Design one stop that serves two places in a moulding machine's drives. In the first, a crosshead slides on two 60 mm rods, and a stop on each rod's end halts it. The crosshead's bronze bushes are 75 mm across and sit in a body 110 mm high, flush with the rod ends when it arrives. The drive can push with 170 kN, shared by the two stops.

In the second place, the stop keeps a belt pulley on a 55 mm spindle whose end is flush with the pulley's face; the pulley's solid hub is 128 mm across. Rods and spindle all have an M20 thread in the end. Both places are oily and indoors. With three in each machine, that makes 180 a year.

The crosshead sets the size: 85 kN per stop, and the force should land on steel and not on the bronze bush. A diameter of 96 mm reaches about 10 mm past the 75 mm bush all round and stays inside the 110 mm body. It also covers the pulley's bore and stays on its hub, so one piece does both jobs. On the crosshead, though, its flat face meets the flush bush as well as the steel round it, so the bronze takes part of the force. The bushes must be made 2 mm shorter and sit 1 mm below the body's face at each end; the steel then takes it all, at 85,000 / (π/4 × (94² − 75²)) = 34 MPa.

A 22 mm hole passes the M20 screw. The thickness is 20 mm. Across a diameter, half the load acts about 19 mm further out than the screw head's reaction, so 42,500 × 19 / ((96 − 22) × 20² / 6) = 164 MPa. S355 carries that without heat treatment.

It is a plain disc, turned from bar with 1 mm chamfers and blackened against rust. Both faces are alike, so it can't be fitted the wrong way round.

CAD program (FreeCAD, mm):

```python
"""End cap. Ends the closing stroke on the guide rods, and holds the pulley on the injection spindle."""

import FreeCAD as App
import Part
from FreeCAD import Vector

CLEAR = {3: 3.4, 4: 4.5, 5: 5.5, 6: 6.6, 8: 9, 10: 11, 12: 13.5, 16: 17.5, 20: 22}  # ISO 273
COLLAR_D, COLLAR_W = 96, 20


def sleeve(outer, inner, length, edge=1, z=0):
    base = Vector(0, 0, z)
    body = Part.makeCylinder(outer / 2, length, base)
    body = body.cut(Part.makeCylinder(inner / 2, length, base))
    rims = [e for e in body.Edges if isinstance(e.Curve, Part.Circle)]
    return body.makeChamfer(edge, rims)


cap = sleeve(COLLAR_D, CLEAR[20], COLLAR_W)

result = cap
Part.show(result)
```
